A box of switchgear under a robot's roller deck is open at front and rear; each opening needs a cover that lets warm air out. Heights are from the floor, widths from the middle. The opening runs from a plate's top at 371.8 mm to a lid's underside at 530, and lies between corner posts whose outer faces begin at ±187.5. M5 threads wait at ±167 (height 387) and ±148 (height 517). A beam fills the space behind from 504.6 upward. Covers sit flush with the posts, which are set back 1.9 mm for them. Fingers must not reach live parts (IP20), and hands brush past the outside. 1,200 a year.

Flush fitting fixes the sheet at 1.9 mm. The cover is a flat aluminium 5052-H32 blank, 374 x 157 mm, with 0.5 mm of air at each post and 1 mm above the plate.

Ventilation comes from 81 holes of 5 mm, in nine rows of nine at 10 mm pitch. They open 81 x 19.6 = 1,590 mm² and are far too small for a finger. The field is centred at height 451 and ends at 493.5, below the beam, so no hole is blocked.

Four 5.5 mm holes meet the threads; the upper pair stands closer together than the lower. Holes and outline are cut in one pass on the laser, without a punch tool. The outer face's edges are then deburred for the hands that touch them, and the cover is powder-coated all over.

CAD program (CadQuery, mm):

```python
"""Vent cover."""

import cadquery as cq

DECK_Z = 317
BAR_H = 50
THIN = 1.9
PLATE_Z, PLATE_T = DECK_Z + BAR_H, 4.76
RISER_X = 218
BEVEL = 31
RISER_TOP = 530
RISER_Z, COVER_EDGE, COVER_SCREW_ZS = PLATE_Z + PLATE_T, 20, (387, 517)
BEAM_SCREW_X = 148
VENT_Z, VENT_PITCH, VENT_D, VENT_COUNT = 451, 10, 5, 9
CLEAR = {3: 3.4, 4: 4.5, 5: 5.5, 6: 6.6, 8: 9}
SIDES = (1, -1)

END_HALF = RISER_X - BEVEL
END_SCREW_X = END_HALF - COVER_EDGE


def cover(half, screws):
    """Flat, its y the height above the floor."""
    low = RISER_Z + 1
    return (
        cq.Workplane("XY")
        .moveTo(0, (RISER_TOP + low) / 2)
        .rect(2 * half, RISER_TOP - low)
        .extrude(THIN)
        .edges("|Z")
        .fillet(1)
        .pushPoints([(s * x, z) for s in SIDES for x, z in screws])
        .circle(CLEAR[5] / 2)
        .cutBlind(THIN)
    )


END_SCREWS = list(zip((END_SCREW_X, BEAM_SCREW_X), COVER_SCREW_ZS))

vent = (
    cover(END_HALF, END_SCREWS)
    .center(0, VENT_Z)
    .rarray(VENT_PITCH, VENT_PITCH, VENT_COUNT, VENT_COUNT)
    .circle(VENT_D / 2)
    .cutBlind(THIN)
)

result = vent
```
